Where the pump case of a hydraulic rebar bender is screwed to the steel cylinder, a seal must keep the reservoir's mineral oil in, at up to 70 °C and within 1 bar of air pressure. It lies round the cylinder's 68 mm pilot, in a recess of the case that is 0.8 mm deep and reaches out to 86.6 mm, while the rim beyond bears metal to metal; four M5 screws pass on an 85 mm circle, and a round return way for oil, 6 mm across, must stay open 34.7 mm from the axis, 20° clockwise from one screw as seen from the cylinder. Yearly need: 3,000.

The recess sets the squeeze, whatever the screws' torque. A 1 mm sheet in 0.8 mm is pressed by 20%.

Rubber keeps its volume, so it needs somewhere to go. The ring is 69 mm inside and 82 mm outside, 6.5 mm wide. Squeezed, it grows to 6.5 / 0.8 = 8.1 mm. Even if all of those 1.6 mm went outward, the recess has 2.3 mm there, and no rubber would get under the metal rim.

The M5 holes, 5.3 mm across, only cut scallops into the outer edge and leave 5.3 mm of width. The return way becomes a notch in the inner edge, with 3.3 mm left outside it. Without the notch the rubber would cover most of the way back to the reservoir.

NBR withstands mineral oil at 70 °C. The part is flat, so a steel-rule die cuts it from sheet, which costs far less than a mould at 3,000 a year.

The part in build123d (millimetres):

```python
"""Case gasket."""

import math
from build123d import *

PY = (0, 1, 0)
GALLERY_R = 35.5
GALLERY_ANGLE = 245
GALLERY_NOTCH = 6
PILOT_D = 68
GASKET_T, GASKET_RING = 1, (PILOT_D + 1, 82)
CASE_SCREW_R = 42.5
CASE_HOLE = 5.3
CORNERS = (45, 135, 225, 315)


def polar(r, angle, y):
    """The point r from the axis, at an angle from the top toward +x."""
    return Vector(r * math.sin(math.radians(angle)), y, r * math.cos(math.radians(angle)))


def outline(corners, plane=Plane.XY):
    """The face within corners (u, v) or (u, v, radius)."""
    points, ends, arcs = [Vector(c[0], c[1]) for c in corners], [], []
    for k, (corner, p) in enumerate(zip(corners, points)):
        radius = corner[2] if len(corner) > 2 else 0
        back, on = (points[k - 1] - p).normalized(), (points[(k + 1) % len(points)] - p).normalized()
        half = math.acos(max(-1, min(1, back.dot(on)))) / 2
        ends.append((p + back * (radius / math.tan(half)), p + on * (radius / math.tan(half))))
        arcs.append([Edge.make_three_point_arc(ends[k][0], p + (back + on).normalized() * (radius / math.sin(half) - radius), ends[k][1])] if radius else [])
    edges = [e for k in range(len(points)) for e in (*arcs[k], Edge.make_line(ends[k][1], ends[(k + 1) % len(points)][0]))]
    face = Face(Wire(edges))
    return plane * (face if face.normal_at().Z > 0 else -face)


def turn_y(profile, mode=Mode.ADD):
    """Revolves a half section (r, y) about the machine's axis."""
    revolve(outline(profile), Axis.Y, mode=mode)


def band(inner_d, outer_d, start, length):
    """The half section of a plain ring."""
    return [(inner_d / 2, start), (outer_d / 2, start), (outer_d / 2, start + length), (inner_d / 2, start + length)]


def boss(at, along, d, length, draft=0, mode=Mode.ADD):
    """A round boss from a point; with draft it narrows on its way."""
    plane = Plane(Vector(at), z_dir=along)
    tip = d / 2 - length * math.tan(math.radians(draft))
    add(Solid.make_cone(d / 2, tip, length, plane) if draft else Solid.make_cylinder(d / 2, length, plane), mode=mode)


def bore(at, along, d, depth, draft=0):
    """A hole with a flat floor."""
    boss(at, along, d, depth, draft, Mode.SUBTRACT)


GALLERY_MOUTH = polar(GALLERY_R - 0.8, GALLERY_ANGLE, 0)

with BuildPart() as gasket:
    turn_y(band(*GASKET_RING, 0, GASKET_T))
    bore(GALLERY_MOUTH, PY, GALLERY_NOTCH, GASKET_T)
    for angle in CORNERS:
        bore(polar(CASE_SCREW_R, angle, 0), PY, CASE_HOLE, GASKET_T)

result = gasket.part
```
